- Back plate of a centrifugal fan wheel: takes the drive from the hub and carries ten blades.
- Datum: the plane of the blades' upper edges, and the vertical axis.
- Hub: a 36 mm spigot passes down through the plate. Its 70 mm flange lies on top, with four M6 threads on a 54 mm circle.
- Blades: flat, 2 mm thick, at 36° pitch. Each one's mid-plane passes 92 mm from the axis, and its middle lies 73 mm along from the nearest point. They reach 138.8 mm radius. A tab 24 mm wide stands 3 mm above each blade's edge.
- Seen from above the wheel turns clockwise, and the blades' outer ends trail.
- Room: posts outside 153 mm radius; bolt heads 20 mm above the datum.
- Loads: 3.1 N m at 3,450 rpm, and half of each blade's 350 N outward pull.
- Slightly oily air. 300 a year.

The plate must set ten blades accurately and run true, and both come from one laser-cut profile. I cut it from 3 mm 5052-H32, which is light and welds to aluminium blades. Its own spin costs about 0.83 × 2,680 × 51² = 6 MPa.

It is 280 mm across, so it just covers the blades' outer ends.

Ten slots, 2.2 × 24.2 mm, take the blades' tabs. They fix place and angle without a complicated jig, and the 3 mm tabs end flush with the top, where they are TIG welded. About 14 mm of metal is left between slot and rim to hold each blade's 175 N.

The centre hole is 36.1 mm, so the hub's spigot centres the plate to within 0.05 mm. Four 6.6 mm holes for the M6 screws leave room for that, and the screws do not fight the spigot.

Welding pulls thin plate about, so the wheel is balanced afterwards.

The part in FreeCAD (millimetres):

```python
"""Wheel disc."""

import FreeCAD as App
import Part
from FreeCAD import Vector

T2 = 2
T3 = 3
M6_HOLE = 6.6
WHEEL_D = 280
BLADES = 10
BLADE_AT = (92, 73)
BLADE_TAB = 24
HUB_D = 36
HUB_SCREWS = 54
Z = Vector(0, 0, 1)
BLADE_SEATS = [(i + 0.5) * 360 / BLADES for i in range(BLADES)]

disc = Part.makeCylinder(WHEEL_D / 2, T3)
cuts = [Part.makeCylinder(HUB_D / 2 + 0.05, T3)]

screw = Part.makeCylinder(M6_HOLE / 2, T3, Vector(HUB_SCREWS / 2, 0, 0))
cuts += [screw.rotated(Vector(), Z, 45 + i * 90) for i in range(4)]

slot_w = T2 + 0.2
slot_l = BLADE_TAB + 0.2
slot = Part.makeBox(slot_w, slot_l, T3,
                    Vector(BLADE_AT[0] - slot_w / 2, BLADE_AT[1] - slot_l / 2, 0))
cuts += [slot.rotated(Vector(), Z, angle) for angle in BLADE_SEATS]

result = disc.cut(cuts)
Part.show(result)
```
